A status lamp on a circuit board has to be seen through the back of a robotic hand, as an even glow and not a bright dot. The board lies 9 mm below the cover's inner seat, which is our datum. The opening in the cover is a slot with round ends, 10 by 3.4 mm, and the cover's outer skin is about 2.2 mm above the seat. Round the opening the seat is flat over 14.7 by 7.7 mm. The window goes in from inside and must not be pushed out or stand proud, since people handle the hand there. Indoor use, no sealing needed. We build 3,000 hands a year with one window each.

The glow has to be even with the lamp only 9 mm away, so the window is moulded in a diffusing grade of polycarbonate, which also takes knocks.

It is a plug on a flange. The plug is 9.8 by 3.2 mm, which leaves 0.1 mm all round in the slot, and 2.1 mm high, so its face ends just below the skin. Its outer edge is rounded to 0.4 mm.

The flange measures 13.6 by 6.4 by 1 mm. It overlaps the opening by 1.8 mm at the ends and 1.5 mm at the sides. That gives a ring to bond to the seat, and a push from outside is taken by this bond. From inside the window can't pass through the slot at all. Flange and plug share round ends, so the mould is two simple pockets.

CAD program (CadQuery, mm):

```python
"""Light window."""

import cadquery as cq

LIGHT = (10, 3.4)
LIGHT_SEAT = -19.6
LIGHT_FACE = -21.7
LIGHT_FLANGE = (13.6, 6.4, 1)


def make_light_window():
    return (
        cq.Workplane("XY")
        .slot2D(*LIGHT_FLANGE[:2])  # the flange lies inside the cover
        .extrude(-LIGHT_FLANGE[2])
        .faces(">Z")
        .workplane()
        .slot2D(LIGHT[0] - 0.2, LIGHT[1] - 0.2)
        .extrude(LIGHT_SEAT - LIGHT_FACE)
        .faces(">Z")
        .edges()
        .fillet(0.4)
    )


result = make_light_window()
```
